Each craft has two spray heads, and each hangs below its rotor arm on the part you are to design. It also closes the head's top. That makes 4,000 a year.

Datum: centre of the head's top rim, z up, in mm. Above, a clevis with a 24 gap holds an M6 bolt at z 150, along y. Its cheeks end at z 129 and its roof is at z 187. The user tilts the head about that bolt and clamps it with a knob. The rim is 61 across, with four bosses for 2.9 thread-forming screws at radius 26.5, midway between x and y. A rubber gasket there should end 1.6 thick. It reaches in to the motor, and keeps the liquid that fills the head out of your part.

The head's motor, 35 across and sealed, stands up to z 12. Its 5 cable must rise under cover and leave at the top, 10.5 from the axis toward +x. The head weighs about half a kilo, and landings shake it. Crop chemicals wet everything.

The job combines a lid, an arm and a cable duct, so one hollow moulding does all three. PA6-GF30 is stiff enough for the clamped eye and can be moulded around a long core.

The lid is a 61 mm disc, about 3 mm thick at the screws, with four holes at radius 26.5 mm. Above it stands a 38 mm stem with a 2.5 mm wall. The core widens to 40 mm at the bottom, which clears the motor. Four gussets stiffen the joint between stem and lid, set between the screws so a driver can reach them.

The eye is 42 mm across and 24 mm wide to fill the clevis. A solid eye would sink, so both sides are recessed to a 3 mm middle web, with a rim and a 12.6 mm boss round the bolt. The knob's clamping force passes through those.

A 5.5 mm hole, drilled down through the eye, lets the cable into the stem. It lets spray in too: 0.25 mm stays open all round the cable, and in a stem without a drain, chemicals would stand over the motor. So two 4 mm holes are drilled through the stem's wall at z 7, just above the lid, one toward +x and one toward -x, the ways the head tilts, each midway between a gusset and a screw. With the head upright, about 3 mm of liquid stays on the gasket below them, and its surface lies 7 mm below the motor's top.

CAD program (CadQuery, mm):

```python
"""Nozzle stalk."""

from math import radians, tan
import cadquery as cq

WALL, DRAFT, FINE_DRAFT = 2.5, 1.5, 0.6
KNUCKLE_Z = -82
KNUCKLE_D = 42
KNUCKLE_W = 24
NOZZLE_Z = -232
NOZZLE_D = 61
STEM_D = 38
NOZZLE_SCREW_R = 26.5
GASKET_T, GASKET_SQUEEZE = 2, 0.4
GASKET_SET = GASKET_T - GASKET_SQUEEZE


def both_sides(half):
    """The corners of a closed outline that is alike left and right."""
    return [*half, *[(-x, y) for x, y in reversed(half)], half[0]]


def turned(profile):
    """Revolves corners (radius, z) about z."""
    return cq.Workplane("XZ").polyline(profile).close().revolve(360, (0, 0, 0), (0, 1, 0))


STALK_EYE = KNUCKLE_Z - NOZZLE_Z
STEM_TOP, LEAD_X = STALK_EYE - KNUCKLE_D / 2 - 3, 10.5
DRAIN_D, DRAIN_Z = 4, 7  # through the stem's wall, just above the lid


def stalk_core(wall):
    r = STEM_D / 2 - wall
    return turned([(0, GASKET_SET), (r + 3.5, GASKET_SET), (r + 3, 21), (r, 27), (r - 1, STEM_TOP - wall - 0.5), (0, STEM_TOP - wall - 0.5)])


def stalk_lid():
    """The nozzle's lid, its top falling away to both sides from a ridge along x."""
    edge = NOZZLE_D / 2 + 1
    seat_y = NOZZLE_SCREW_R / 2**0.5
    slope = tan(radians(FINE_DRAFT))
    ridge = GASKET_SET + 3 + seat_y * slope
    roof = (
        cq.Workplane("YZ")
        .polyline([(-edge, 0), (edge, 0), (edge, ridge - edge * slope), (0, ridge), (-edge, ridge - edge * slope)])
        .close()
        .extrude(edge, both=True)
    )
    return cq.Workplane("XY", origin=(0, 0, GASKET_SET)).circle(NOZZLE_D / 2).extrude(4).intersect(roof)


def stalk_eye():
    """The cored eye for the clevis: one half, mirrored."""
    eye, half_w = KNUCKLE_D / 2, KNUCKLE_W / 2
    outside = (
        cq.Sketch()
        .polygon(both_sides([(17, STEM_TOP - 3), (eye, STALK_EYE - 8), (eye, STALK_EYE + eye)]))
        .vertices(">Y")
        .fillet(eye - 2)
        .reset()
    )
    pocket = (
        cq.Sketch()
        .polygon(both_sides([(15, STEM_TOP + 0.5), (eye - 3, STALK_EYE - 8), (eye - 3, STALK_EYE + eye - 3)]))
        .vertices(">Y")
        .fillet(eye - 5)
        .reset()
        .vertices("<Y")
        .fillet(2)
        .reset()
    )
    face = cq.Plane(origin=(0, -half_w, 0), xDir=(-1, 0, 0), normal=(0, 1, 0))
    centre, out = cq.Vector(0, 0, STALK_EYE), cq.Vector(0, -1, 0)
    boss = cq.Solid.makeCone(6.3, 6.3 - half_w * tan(radians(DRAFT)), half_w, centre, out)
    bore = cq.Solid.makeCone(3.1, 3.1 + half_w * tan(radians(FINE_DRAFT)), half_w, centre, out)
    half = (
        cq.Workplane("XZ")
        .placeSketch(outside)
        .extrude(half_w, taper=1)
        .cut(cq.Workplane(face).placeSketch(pocket).extrude(half_w - 1.5, taper=2))
        .union(cq.Workplane(obj=boss))
        .cut(cq.Workplane(obj=bore))
    )
    return half.mirror("XZ", union=True)


def stalk_gussets():
    r = STEM_D / 2
    along_x = cq.Workplane("XY", origin=(0, 0, 14)).box(NOZZLE_D, WALL, 22)
    along_y = (
        cq.Workplane("XZ", origin=(0, 0, 14))
        .rect(WALL + 0.6, 22)
        .extrude(NOZZLE_D / 2, taper=FINE_DRAFT)
        .mirror("XZ", union=True)
    )
    limit = turned([(0, 0), (NOZZLE_D / 2 - 0.6, 0), (NOZZLE_D / 2 - 0.6, 9), (r + 2, 22), (0, 22)])
    return along_x.union(along_y).intersect(limit)


def stalk_moulding():
    """The nozzle's lid, its hollow stem on four gussets, and a cored eye for the clevis."""
    r = STEM_D / 2
    stem = (
        turned([(0, GASKET_SET), (r + 3.6, GASKET_SET), (r + 3.2, 23), (r, 28), (r - 0.5, STEM_TOP - 1), (0, STEM_TOP)])
        .edges(cq.selectors.BoxSelector((-1, -1, 22.5), (1, 1, 23.5)))
        .fillet(4)
    )
    return stalk_lid().union(stem).union(stalk_eye()).union(stalk_gussets()).cut(stalk_core(WALL))


blank = stalk_moulding()

lead_hole = cq.Workplane("XY", origin=(LEAD_X, 0, STALK_EYE + KNUCKLE_D / 2)).circle(5.5 / 2).extrude(-(KNUCKLE_D + 10))
screw_holes = (
    cq.Workplane("XY", origin=(0, 0, GASKET_SET))
    .polarArray(NOZZLE_SCREW_R, 45, 360, 4)
    .circle(3.2 / 2)
    .extrude(4.5)
)
drain = cq.Workplane("YZ", origin=(STEM_D / 2, 0, DRAIN_Z)).circle(DRAIN_D / 2).extrude(4)

result = blank.cut(lead_hole).cut(screw_holes)
for turn in (22.5, 202.5):  # each midway between a gusset and a screw
    result = result.cut(drain.rotate((0, 0, 0), (0, 0, 1), turn))
```
